Design the rear wall of a mains-powered bench oven. Coordinates are seen from inside, from the middle of the bottom edge.

- It closes a housing section of 400 x 100 mm with 2.4 mm outer corners.
- Equipment bays lie at x = 61 to 199 on each side. A trough with a hot block lies between them, above z = 50.
- Two heaters, 9.95 mm in diameter and 240 mm long, must be drawn out rearwards at x = ±11, z = 85.
- C14 inlet: opening 27.5 x 31.5 mm, two M3 screws 40 mm apart.
- Solid-state relay: 45 x 58 mm, two M4 fixings 47.6 mm apart vertically; it sheds about 4 W into the panel.
- Terminal strip: 70 x 22 mm, two M4 fixings 60 mm apart, close to the inlet.
- Two separate M4 earth points.
- Warm air must leave both bays, and fingers must stay out of them.
- Volume: 400 a year.

Everything here mounts on one plane, so the panel is a laser-cut blank of 1.21 mm DC01, welded to the housing and powder coated. The relay's seat and the earth points are masked, for bare metal contact.

The inlet sits low in one bay at (-160, 30), with the terminal strip beside it at (-98, 38). The relay has the other bay, at (155, 50), where its heat enters the panel away from the supply terminals. Two earth studs stand at z = 74, higher than the inlet, so one connection can be undone without loosening the other.

Heaters leave through 12 mm holes in line with their bores, with about 1.9 mm of diametral clearance after coating.

Ten upright vents, 4 x 28 mm, let air out of the bays between z = 60 and 88. Their width keeps fingers out, and 6 mm webs remain between them.

The model, in FreeCAD:

```python
"""Rear panel, drawn flat: the brief's height z is y here. The inner face is at z = 0, the outer at z = -SHEET."""

import FreeCAD as App
import Part
from FreeCAD import Vector

CASE_W = 400
CASE_H = 100
SHEET = 1.21
BEND_R = 1.2
TROUGH_DEEP = 50
EDGE_R = BEND_R + SHEET
VENT_W, VENT_L, VENT_PITCH = 4, 28, 10
REAR_VENTS = [(x + k * VENT_PITCH, 74) for x in (-95, 95) for k in range(-2, 3)]
CLINCH_HOLE = {3: 4.2, 4: 5.4}
STUD_D = 4
INLET, EARTH, BOND, TERMINALS, RELAY = (-160, 30), (-160, 74), (-135, 74), (-98, 38), (155, 50)
INLET_CUTOUT = (27.5, 31.5)
INLET_PITCH = 40
TERMINALS_PITCH = 60
RELAY_PITCH = 47.6
INLET_SCREWS = [(INLET[0] + s * INLET_PITCH / 2, INLET[1]) for s in (-1, 1)]
MOUNT_STUDS = [(x + s * dx / 2, y + s * dy / 2) for (x, y), dx, dy in
               ((TERMINALS, TERMINALS_PITCH, 0), (RELAY, 0, RELAY_PITCH)) for s in (-1, 1)]
SUPPORT_H = 20
HEATER_Z = 15
SERVICE_HOLE = 12
HEATER_XS = (-11, 11)
SERVICE_HOLES = [(x, CASE_H - TROUGH_DEEP + SUPPORT_H + HEATER_Z) for x in HEATER_XS]  # in the rear panel

CUT_Z = -SHEET - 1  # the cutters stand 1 mm proud of both faces
CUT_H = SHEET + 2


def round_hole(x, y, d):
    return Part.makeCylinder(d / 2, CUT_H, Vector(x, y, CUT_Z))


def vent(x, y):
    r = VENT_W / 2
    h = VENT_L / 2 - r
    a, b = Vector(x + r, y - h, CUT_Z), Vector(x + r, y + h, CUT_Z)
    c, d = Vector(x - r, y + h, CUT_Z), Vector(x - r, y - h, CUT_Z)
    wire = Part.Wire([
        Part.LineSegment(a, b).toShape(),
        Part.Arc(b, Vector(x, y + h + r, CUT_Z), c).toShape(),
        Part.LineSegment(c, d).toShape(),
        Part.Arc(d, Vector(x, y - h - r, CUT_Z), a).toShape(),
    ])
    return Part.Face(wire).extrude(Vector(0, 0, CUT_H))


panel = Part.makeBox(CASE_W, CASE_H, SHEET, Vector(-CASE_W / 2, 0, -SHEET))
panel = panel.makeFillet(EDGE_R, [e for e in panel.Edges if e.BoundBox.ZLength > SHEET / 2])

cutters = [Part.makeBox(INLET_CUTOUT[0], INLET_CUTOUT[1], CUT_H,
                        Vector(INLET[0] - INLET_CUTOUT[0] / 2, INLET[1] - INLET_CUTOUT[1] / 2, CUT_Z))]
cutters += [round_hole(x, y, CLINCH_HOLE[3]) for x, y in INLET_SCREWS]
cutters += [round_hole(x, y, STUD_D) for x, y in MOUNT_STUDS + [EARTH, BOND]]
cutters += [round_hole(x, y, SERVICE_HOLE) for x, y in SERVICE_HOLES]  # a heater is drawn out through its hole
cutters += [vent(x, y) for x, y in REAR_VENTS]

result = panel.cut(cutters)
Part.show(result)
```
